Inside a robot's wrist, a mitre gear drives the wave generator of a small reducer through this shaft. Positions run from the wrist centre toward the tool.

- Mitre gear: 10 mm bore, from 11.5 to 26 mm, with a 3 × 3 × 10 key centred at 20; a picked shim of 0.2 to 0.8 mm lies behind it.
- Two ball bearings, 17 mm bore and 10 wide, side by side from 30 to 50. The inner rings turn.
- Wave generator: from 50 mm, with a round mouth of 10.6 mm as far as 55; from there bore 10 mm with a flat 0.5 mm deep, closed at 64 but for a hole for an M4 screw.
- Peak torque 1.3 N m at about 4,200 rpm, in grease.
- The generator must run true. 1,000 a year.

True running comes from grinding every seat on one pair of centres, so this is a turned shaft in 42CrMo4. The steel also suits the small keyed end, where 1.3 N m on 10 mm makes about 7 MPa before the keyseat's notch.

A 21 mm collar, 3.5 mm long, separates the two jobs. On one side the shim and gear rest against it; on the other it backs the first bearing's inner ring. The 17 mm seat is 0.012 mm oversize, so the rings turn with it.

That seat ends at 49.8 mm and the shaft at 63.8, each 0.2 mm short of its neighbour's face. One M4 screw in the end then pulls the generator against the rings and the rings against the collar. The torque goes through a flat milled 0.5 mm deep, which takes less room than a second key.

The model, in FreeCAD:

```python
"""Twist shaft."""

import math
import FreeCAD as App
import Part
from FreeCAD import Vector

FIT = 0.04  # clearance of a spigot, off the shaft
RACE = 0.012  # mean interference of the bearing ring that turns under its load: k5 on a shaft, N6 in a bore
DRILL_POINT = 140
PITCH = {3: 0.5, 4: 0.7, 5: 0.8, 6: 1.0, 8: 1.25, 10: 1.5, 12: 1.75, 16: 2.0}


def revolved(*corners):
    """Corners (r, z), turned about z."""
    points = [Vector(r, 0, z) for r, z in corners]
    face = Part.Face(Part.makePolygon(points + points[:1]))
    return face.revolve(Vector(0, 0, 0), Vector(0, 0, 1), 360)


def tapped(z, d, depth):
    """A blind tapped hole, down from z, with its tap drill's tip."""
    core = round(d - PITCH[d], 1) / 2
    drill_depth = depth + 2.5 * PITCH[d]
    tip = drill_depth + core / math.tan(math.radians(DRILL_POINT / 2))
    return revolved((0, z - tip), (core, z - drill_depth), (core, z - depth), (d / 2, z - depth), (d / 2, z), (0, z))


def keyseat(d, end, key):
    """A round-ended pocket on the +X side, which stops 2 short of the end."""
    width, height, length = key
    r = width / 2
    x = d / 2 + KEY_PROUD[height] - height
    z0, z1 = end - length - 2, end - 2
    a, b = Vector(x, -r, z0 + r), Vector(x, r, z0 + r)
    c, e = Vector(x, r, z1 - r), Vector(x, -r, z1 - r)
    edges = [
        Part.Arc(a, Vector(x, 0, z0), b).toShape(),
        Part.LineSegment(b, c).toShape(),
        Part.Arc(c, Vector(x, 0, z1), e).toShape(),
        Part.LineSegment(e, a).toShape(),
    ]
    return Part.Face(Part.Wire(edges)).extrude(Vector(height, 0, 0))


FLAT = 0.5  # depth of a driving flat
KEY_PROUD = {3: 1.2, 5: 2, 6: 2.5, 8: 3}  # DIN 6885, by the key's height


def shaft_flat(d, z0, z1):
    return Part.makeBox(2 * FLAT, d, z1 - z0, Vector(d / 2 - FLAT, -d / 2, z0))


MITRE_BACK = 26
MITRE_BORE = 10
MITRE_KEY = (3, 3, 10)
MITRE_SHIM = 0.5  # picked from 0.2 to 0.8 to set the backlash

START = 12
SHOULDER = MITRE_BACK + MITRE_SHIM
END = 63.8
EDGE = 0.3

spigot = (MITRE_BORE - FIT / 2) / 2
collar = 21 / 2
seat = (17 + RACE) / 2
tail = 10 / 2

blank = revolved(
    (0, START),
    (spigot - EDGE, START),
    (spigot, START + EDGE),
    (spigot, SHOULDER),
    (collar - EDGE, SHOULDER),
    (collar, SHOULDER + EDGE),
    (collar, 30 - EDGE),
    (collar - EDGE, 30),
    (seat, 30),
    (seat, 49.8 - EDGE),
    (seat - EDGE, 49.8),
    (tail, 49.8),
    (tail, END - EDGE),
    (tail - EDGE, END),
    (0, END),
)

piece = blank.cut(keyseat(MITRE_BORE, MITRE_BACK + 1, MITRE_KEY))
piece = piece.cut(shaft_flat(10, 54, END))
piece = piece.cut(tapped(END, 4, 9))  # end screw

result = piece
Part.show(result)
```
